- Lowest tier of a diffusion pump's jet stack. It stands in the boiling oil, gathers vapour and forms the inside of a ring nozzle that drives gas down and outward.
- Datum: the boiler floor's top face, on the pump's axis.
- Floor: flat to 322 mm diameter. A 5 mm pin, 8 mm high, stands at 157.5 mm radius and 202.5 degrees, to fix the direction.
- Oil is 28 mm deep and must flow in, but vapour must not escape below.
- Pump wall: 358 mm bore, water-cooled from 140 mm up. The jet must meet it there.
- Next tier: rests on this one through three spacers, its underside at 240 mm. Its skirt has a 254.8 mm bore and flares at 55 degrees to the axis from 228 to 214 mm.
- Ejector: a tail 24.8 mm across enters at 0 degrees, 97 mm up.
- It leaves through a 350 mm inlet for cleaning in air and solvent.
- Load: 33 N from a spring, plus the tiers above. 120 a year.

The nozzle sets the upper shape. The throat is 250 mm across, which leaves a 2.4 mm ring inside the next tier's skirt. Below it the wall slopes out at 40 degrees to the axis, against the skirt's 55, so the passage widens and the vapour speeds up. Carried on, those two slopes meet the pump wall about 160 to 190 mm up, where it is cooled.

The foot is 320 mm across, so it has 1 mm of play on the floor's flat and passes the inlet. A rim turned inward at the top, 238 mm up, carries the spacers.

Eight 8 mm holes let oil in. Their tops are 11 mm above the floor, well under the surface, so oil seals them. A notch in the lower edge drops over the pin and keeps the 25 mm ejector hole aimed.

The shell is round and lightly loaded, so 1.5 mm sheet is enough. Press tools would be dear for 120 a year; spinning needs only a simple former, and corners of 4 mm radius, on the sheet's middle line, suit it. DC01 forms easily, and nickel plating stops it rusting when the pump is open.

The model, in CadQuery:

```python
"""Base tier. The origin is on the axis at the rim's top face, 238 mm above the boiler floor's top face; z points up."""

from math import cos, radians, sin, tan
import cadquery as cq

EDGE = 1
FLOOR_Z = 190
FLOOR_T = 12
SHEET = 1.5
NECK_Z = 299
POOL_Z, FOOT_R = FLOOR_Z + FLOOR_T, 160
TIERS = [(125, 440), (85, 510), (46, 575)]
JET_RIM, JET_THROAT, SPIN_R = 12, 10, 4
LIP_ANGLE = 40  # a nozzle's inner cone
FEED_D, FEED_Z, FEED_HOLES = 8, 7, 8  # oil ways under the pool's surface
KEY_ANGLE = 202.5
KEY_HOLE = 12
KEY_Z = 4.3
EJECTOR_HOLE = 25


def polar(r, angle, z=0):
    return cq.Vector(r * cos(radians(angle)), r * sin(radians(angle)), z)


def on_wall(r, angle, z):
    """A place on a round wall, with its z pointing outward and its y up."""
    return cq.Plane(origin=polar(r, angle, z), xDir=polar(1, angle + 90), normal=polar(1, angle))


def tier_line(side):
    """Rim, throat, lip and waist, at a distance outward from the middle of the sheet."""
    r, top = TIERS[0][0] - SHEET / 2, TIERS[0][1]
    waist = FOOT_R - SHEET / 2
    lip_z = -JET_THROAT - EDGE + side * tan(radians(LIP_ANGLE / 2))
    return [(r - JET_RIM, -SHEET / 2 + side), (r + side, -SHEET / 2 + side), (r + side, lip_z),
            (waist + side, lip_z - (waist - r) / tan(radians(LIP_ANGLE))),
            (waist + side, POOL_Z - top)]


TIER_HOLES = [*[(360 * k / FEED_HOLES, POOL_Z + FEED_Z, FEED_D) for k in range(FEED_HOLES)],
              (KEY_ANGLE, POOL_Z + KEY_Z, KEY_HOLE), (0, NECK_Z, EJECTOR_HOLE)]  # (angle, height, diameter)

# The section of formed sheet, with rounded bends
outer, inner = tier_line(SHEET / 2), tier_line(-SHEET / 2)
section = cq.Sketch().polygon([*outer, *reversed(inner), outer[0]])
for radius, corners in [(SPIN_R + SHEET / 2, (outer[1], inner[2], outer[3])),
                        (SPIN_R - SHEET / 2, (inner[1], outer[2], inner[3]))]:
    for x, z in corners:
        section.reset().vertices(cq.selectors.NearestToPointSelector((x, z, 0))).fillet(radius)
section.reset()

part = cq.Workplane("XZ").placeSketch(section).revolve(360, (0, 0, 0), (0, 1, 0))
for angle, z, d in TIER_HOLES:
    hole = cq.Workplane(on_wall(FOOT_R, angle, z - TIERS[0][1])).circle(d / 2).extrude(-2 * SHEET)
    part = part.cut(hole)

result = part
```
